A steering shaft slides 100 mm in a steel tube and must not rattle or feel loose at up to about 15 N m; above that, the shaft's own steel flats help. The bearing sits in a neck 28 mm long, a double-D of 16.5 by 12.5 mm, between shoulders 18.6 mm over the arcs. The tube's bore is 19.15 by 14.1 mm. A fixed stop, 5 mm wide and 1.2 high, runs along the middle of the lower flat in a 6.35 mm groove in the shaft, and passes the bearing on the way; the groove runs on through the neck, 0.95 mm deep there. A leaf spring in the shaft's upper flat presses the shaft down in the tube with about 280 N. Grease, damp and -40 to 100 °C are normal, and sliding must stay light throughout; 20,000 a year.

Shoulders at both ends mean a finished sleeve could not be slipped on, so PA12 is injection moulded straight into the neck.

Only the flats touch the tube. They measure 14.08 mm, which leaves 0.02 mm of play, or about 0.1° each way. The leaf spring holds the shaft down on the lower flat, so that this play doesn't rattle. Moulding alone won't hold that, so the bearing is sized warm in its own tube.

Nylon swells in damp and heat. The wall on the flats is therefore only 0.79 mm thick, and the arcs stay at 18.6 mm, over 0.25 mm clear of the tube on each side. The two sides are cut back further, to 17.95 mm across, so that the mould's seam and gate never rub.

The thin wall isn't enough for PA6. Soaked, it grows by about 2.5%, which is 0.04 mm over the two walls and twice the play, so the slide would bind in damp. The bearing is therefore of PA12, which grows by about 0.4%, or 0.006 mm; with the 0.013 mm that heat adds at 100 °C, that just fits the play.

A 6.35 mm gap along the lower flat lets the stop pass, and air with it. The end edges are chamfered 0.3 mm, which leads the bearing into the tube.

The part in CadQuery (millimetres):

```python
"""Slide bearing. PA12, moulded in the shaft's neck and sized warm in its own tube. It carries the steering's torque with about 0.1 degrees of lash each way;
from about 15 N m the shaft winds up and the steel flats bear too. The gap lets the stop and the air pass.
The wall is thin and only its flats touch the tube: the arcs leave it room to swell"""

import cadquery as cq

TUBE_BORE = (19.15, 14.1)
GROOVE_W = 6.35
SHAFT_NOSE = (18.6, 13.6)  # the shaft's nose, over its arcs and flats; the bearing shares only the arcs
SHAFT_NECK, BEARING_L, BEARING_PLAY, BEARING_EDGE, GATE_RELIEF = (16.5, 12.5), 28, 0.02, 0.3, 0.6


def double_d(size, length):
    flats = cq.Workplane("XZ").rect(2 * size[0], size[1]).extrude(-length)
    return cq.Workplane("XZ").circle(size[0] / 2).extrude(-length).intersect(flats)


sides = (  # keeps seam and gate off the tube
    cq.Workplane("XZ").rect(TUBE_BORE[0] - 2 * GATE_RELIEF, TUBE_BORE[0]).extrude(-BEARING_L)
)
groove = cq.Workplane("XY", origin=(0, 0, -TUBE_BORE[1])).box(
    GROOVE_W, 2 * BEARING_L, TUBE_BORE[1], centered=(True, True, False)
)

bearing = (
    double_d((SHAFT_NOSE[0], TUBE_BORE[1] - BEARING_PLAY), BEARING_L)
    .intersect(sides)
    .faces("<Y or >Y")
    .edges()
    .chamfer(BEARING_EDGE)
    .cut(double_d(SHAFT_NECK, BEARING_L))
    .cut(groove)
)

result = bearing
```
